- Covers a pump's terminal box, and is taken off with one tool for wiring.
- Datum: the middle of the mouth's lower edge, in the mouth's plane, which leans back 17.5° from upright.
- The mouth is 80.2 mm long; outside, it is 55 mm wide at the datum and 52.3 mm at the top.
- A soft gasket with a 3.5 mm border lies on the rim and is 2 mm thick when closed.
- An M4 thread, square to the mouth, lies 4.5 mm below the datum, in a pad that also stands 2 mm high.
- The box's level roof has a nib 7 mm wide and 3.5 mm high, from 3.4 to 5.9 mm behind the mouth's top edge.
- Motor leads bulge about 3 mm out of the mouth near its top and need spare room.
- The lid must be earthed. Coolant splashes; 12,000 a year.

One screw must close the whole mouth, so the lid hooks on at the top. A 24 mm tongue bends back over the box's roof, and an 8 mm wide slot in it catches the nib. The screw goes through an ear at the bottom.

At this volume 0.8 mm DC01 steel is blanked, drawn, pierced and painted. The ear stays bare, so the screw earths the lid.

The middle is drawn into a wedge-shaped pan, about 4 mm deep at the bottom and 12 mm at the top, where the leads bulge. The pan also stiffens the sheet. Round it stays a flat border for the gasket.

The long sides turn down 2.5 mm, with about 0.9 mm of play beside the box at its widest. They reach just past the rim and shed splashes from the gasket. The corners are left open, so the metal need not be drawn round them, and 8° of slope frees the walls from the tool.

The part in CadQuery (millimetres):

```python
"""Lid."""

from math import cos, radians, sin, tan
import cadquery as cq

PART_Z = 5.5
BOX_W = 55
BOX_X = 96
BOX_Z = 82
BOX_SLOPE = 17.5
TAB_DROP = 4.5
TAB_R = 5
NIB_X = 66
NIB_DRAFT = 4
LID_T = 0.8
GASKET_SET = 2
PAN_W, PAN_FROM, PAN_TO, PAN_DEPTH, PAN_SLOPE, PAN_DRAFT = 44, 5, 75, 3.6, 6.5, 8
LIP_GAP, LIP_H = 0.5, 2.5  # the lid's sides turn down over the gasket
HOOK_W, HOOK_LIP, HOOK_GAP, HOOK_SLOT = 24, 3, 0.7, (8, 3.2)  # the lid's tongue lies over the box
CLEAR = {4: 4.5, 5: 5.5}
UP = (True, True, False)
RIM = cq.Plane((BOX_X, 0, PART_Z), (0, 1, 0), (cos(radians(BOX_SLOPE)), 0, sin(radians(BOX_SLOPE))))  # the box's mouth
RIM_L = (BOX_Z - PART_Z) / cos(radians(BOX_SLOPE))


def lean(length, angle):
    return length * tan(radians(angle))


def lid_form(t):
    """All that lies under the lid's skin at t from its inside; z = 0 is the inside of its flange."""
    grow = t * (1 / cos(radians(PAN_DRAFT)) - tan(radians(PAN_DRAFT)))
    hook = RIM_L + (HOOK_GAP + t) / cos(radians(BOX_SLOPE)) - lean(GASKET_SET + t, BOX_SLOPE)

    pan_plan = (
        cq.Sketch()
        .rect(PAN_W + 2 * grow, PAN_TO - PAN_FROM + 2 * grow)
        .vertices()
        .fillet(6 + grow)
    )
    pan_top = PAN_DEPTH + t / cos(radians(PAN_SLOPE))
    under_slope = (
        cq.Workplane("YZ", origin=(-BOX_W, 0, 0))
        .polyline([(0, -1), (100, -1), (100, pan_top + lean(100, PAN_SLOPE)), (0, pan_top)])
        .close()
        .extrude(2 * BOX_W)
    )
    pan = (
        cq.Workplane("XY", origin=(0, (PAN_FROM + PAN_TO) / 2, t))
        .placeSketch(pan_plan)
        .extrude(20, taper=PAN_DRAFT)
        .intersect(under_slope)
        .faces(">Z")
        .edges()
        .fillet(1.6 + t)
    )

    side = (
        cq.Workplane("YZ", origin=(-(BOX_W / 2 + 10), 0, 0))
        .polyline([(-20, t), (-20, -14), (hook + lean(14 + t, BOX_SLOPE), -14), (hook, t)])
        .close()
        .extrude(BOX_W + 20)
        .faces(">Z")
        .edges(">Y")
        .fillet(0.8 + t)
    )
    top = BOX_W / 2 + LIP_GAP + grow
    foot = top + lean(14 + t, PAN_DRAFT)
    across = (
        cq.Workplane("XZ", origin=(0, 2 * RIM_L, 0))
        .polyline([(-foot, -14), (foot, -14), (top, t), (-top, t)])
        .close()
        .extrude(4 * RIM_L)
        .faces(">Z")
        .edges("|Y")
        .fillet(0.8 + t)
    )

    form = side.intersect(across).union(pan)
    flange = form.faces("|Z").faces(">Z").val()
    return form.newObject(flange.innerWires()[0].Edges()).fillet(2.4 - t)


def rounded(corners):
    """A tall block with an outline from (x, y, radius) corners."""
    plan = (
        cq.Workplane("XY", origin=(0, 0, -20))
        .polyline([(x, y) for x, y, r in corners])
        .close()
        .extrude(40)
    )
    for x, y, r in corners:
        plan = plan.edges(cq.selectors.NearestToPointSelector((x, y, 0))).fillet(r)
    return plan


def both_sides(corners):
    return corners + [(-x, y, r) for x, y, r in reversed(corners)]


LID_OUTLINE = both_sides([(TAB_R + 0.5, -TAB_DROP - TAB_R - 1, TAB_R), (TAB_R + 0.5, -0.5, 2), (BOX_W / 2, -0.5, 5), (BOX_W / 2, RIM_L - 0.5, 5)])
HOOK_Z = RIM.toLocalCoords(cq.Vector(NIB_X + lean(HOOK_GAP, NIB_DRAFT), 0, BOX_Z + HOOK_GAP)).z - GASKET_SET  # where the lid's slot bears on the back of the nib

outline = (
    rounded(LID_OUTLINE)
    .union(cq.Workplane("XY", origin=(0, RIM_L, 0)).box(HOOK_W, 20, 40))
    .union(cq.Workplane("XY", origin=(0, RIM_L / 2, 0)).box(BOX_W + 10, RIM_L - 11, 40))
    .cut(cq.Workplane("XY", origin=(0, -TAB_DROP, -20)).circle(CLEAR[4] / 2).extrude(40))
)

result = (
    lid_form(LID_T)
    .cut(lid_form(0))
    .intersect(outline)
    .cut(cq.Workplane("XY", origin=(0, 0, HOOK_Z - HOOK_LIP - 20)).box(4 * BOX_W, 4 * RIM_L, 20, centered=UP))
    .cut(cq.Workplane("XY", origin=(0, 0, -LIP_H - 20)).box(2 * BOX_W, 2 * (RIM_L - 4), 20, centered=UP))
    .cut(cq.Workplane("XY", origin=(0, RIM_L, HOOK_Z)).box(HOOK_SLOT[0], 20, HOOK_SLOT[1], centered=UP))
)
```
